Our robot backs into its charger by watching an infrared beacon with two receivers. We need a hood that lets both see the beacon only when it is dead astern. When the robot is off line, one of them should lose it.

Datum: the outer face of the receivers' upright circuit board, which is 30.4 mm wide and 15 mm high. The receivers sit 6.5 mm to the left and right of its middle and stand 4 mm high. Two 1.7 mm screws, 13.1 mm each side of the middle, hold the board, and the hood may share them. A dark window closes the space about 9 mm out.

It works indoors and carries no load. Quantity: 40,000 a year.

To tell left from right, each receiver must be blind toward the other's side. A wall 1.4 mm thick stands between them. On top of it lies a shade, 14 mm wide and 6 mm high, that starts 6.6 mm off the board.

The shade's edge is 0.5 mm outside each receiver's centre. From dead astern both still see past it with their outer parts. As the beacon moves to one side, the far receiver falls into shadow. The angle at which that happens is to be tested.

The base is a 1.4 mm plate of the board's outline, held by the same two screws. It has two windows of 10.1 by 12 mm for the receivers. The shade lies wholly over these windows, so the mould's core can reach through them to form its underside, and a straight draw is enough. Black ABS keeps out stray light. The top is 7.8 mm out, clear of the dark window.

The part in FreeCAD (millimetres):

```python
"""Receiver hood. Its wall and shade hide the dock's beacon from one receiver when the robot is off line; both see it only straight astern."""

import math
import FreeCAD as App
import Part
from FreeCAD import Vector

DRAFT = 0.6
RIB = 1.2
PLATE_IN = 15.4
SMALL_CLEAR = 1.9
BOARD_W = 2 * PLATE_IN - 0.4
SEAT_X = 13.1
CARRIER_H = 15
HOOD_T = 1.4
HOOD_WINDOW = (21.6, 12)
SHADE = (14, 6)
SHADE_H = 6.6
SLOPE = math.tan(math.radians(DRAFT))


def rounded_plate(x, width, height, radius):
    plate = Part.makeBox(width, height, HOOD_T, Vector(x - width / 2, -height / 2, 0))
    corners = [e for e in plate.Edges if e.BoundBox.ZLength > HOOD_T / 2]
    return plate.makeFillet(radius, corners)


hood = rounded_plate(0, BOARD_W, CARRIER_H, 0.5)
cutters = []
for side in (-1, 1):
    window_x = side * (HOOD_WINDOW[0] + HOOD_T) / 4
    cutters.append(rounded_plate(window_x, (HOOD_WINDOW[0] - HOOD_T) / 2, HOOD_WINDOW[1], 1))
    cutters.append(Part.makeCylinder(SMALL_CLEAR / 2, HOOD_T, Vector(side * SEAT_X, 0, 0)))
hood = hood.cut(cutters)

wall = HOOD_T / 2 + SLOPE * (SHADE_H - HOOD_T)
y = -SHADE[1] / 2
profile = Part.makePolygon([
    Vector(HOOD_T / 2, y, HOOD_T),
    Vector(wall, y, SHADE_H),
    Vector(-wall, y, SHADE_H),
    Vector(-HOOD_T / 2, y, HOOD_T),
    Vector(HOOD_T / 2, y, HOOD_T),
])
web = Part.Face(profile).extrude(Vector(0, SHADE[1], 0))
shade = Part.makeBox(SHADE[0], SHADE[1], RIB, Vector(-SHADE[0] / 2, -SHADE[1] / 2, SHADE_H))

result = hood.multiFuse([web, shade]).removeSplitter()
Part.show(result)
```
